Pins and shafts in a school construction kit must stay in place sideways, yet pupils take the joints apart again and again by hand. Nearly all are smooth 2 mm steel wire. Where a joint turns, 0.2 mm next to the last bar or bracket must stay free; beyond that, as little as 3 mm of pin is left, the last 0.3 mm of it chamfered. The retainer carries no working load, only the sideways pushes of handling, except on the scoop's 2 mm plastic peg: there it alone holds the scoop on, and digging with 1 N pulls at it with about 5 N (a lever of 17 mm against 3.5 mm). It may stand out past the pin's end. It should be easy to find on a bench and comfortable to grip. The kit uses 25 of them, which makes 500,000 a year, so each must cost next to nothing.

A plain ring that grips by its own stretch needs no screw or tool. The bore is 1.9 mm on a 2 mm pin, a stretch of about 5%. LDPE takes that repeatedly, while a stiff plastic such as ABS may crack. The bore is held to 0.035 mm each way, because a third of the grip is lost at its upper limit. A new ring holds about 22 N (6 MPa on 18 mm² of pin, with a friction of 0.2). If creep halves that, about 7 N is left at the bore's upper limit, enough for the scoop's 5 N. If the peg is 0.035 mm slim as well, only about 3 N is left, so a ring that feels loose there must be swapped for a tighter one.

The ring is 3.5 mm long, so on the shortest pin end it still covers the 3 mm beyond the free gap. At 6 mm outside diameter it has a wall of about 2 mm and enough width for two fingers.

At half a million a year it is moulded in many cavities, parted through the middle, with one pin to core the bore. Both outer edges are rounded by 0.5 mm. Both ends of the bore have a 0.3 mm lead-in, so it goes on either way round.

The model, in build123d:

```python
"""Collar."""

from build123d import *

PRESS_D = 1.9
LEAD_IN = 0.3
COLLAR_D = 6
COLLAR_L = 3.5
LOW = (Align.CENTER, Align.CENTER, Align.MIN)


def rims(part, d):
    """The edges of the holes of that diameter."""
    return part.edges().filter_by(GeomType.CIRCLE).filter_by(lambda e: e.is_closed and abs(e.radius - d / 2) < 0.005)


length = COLLAR_L

with BuildPart() as collar:
    Cylinder(COLLAR_D / 2, length, align=LOW)
    fillet(collar.edges().filter_by(GeomType.CIRCLE), 0.5)
    Hole(PRESS_D / 2)
    chamfer(rims(collar, PRESS_D), LEAD_IN)

result = collar.part
```
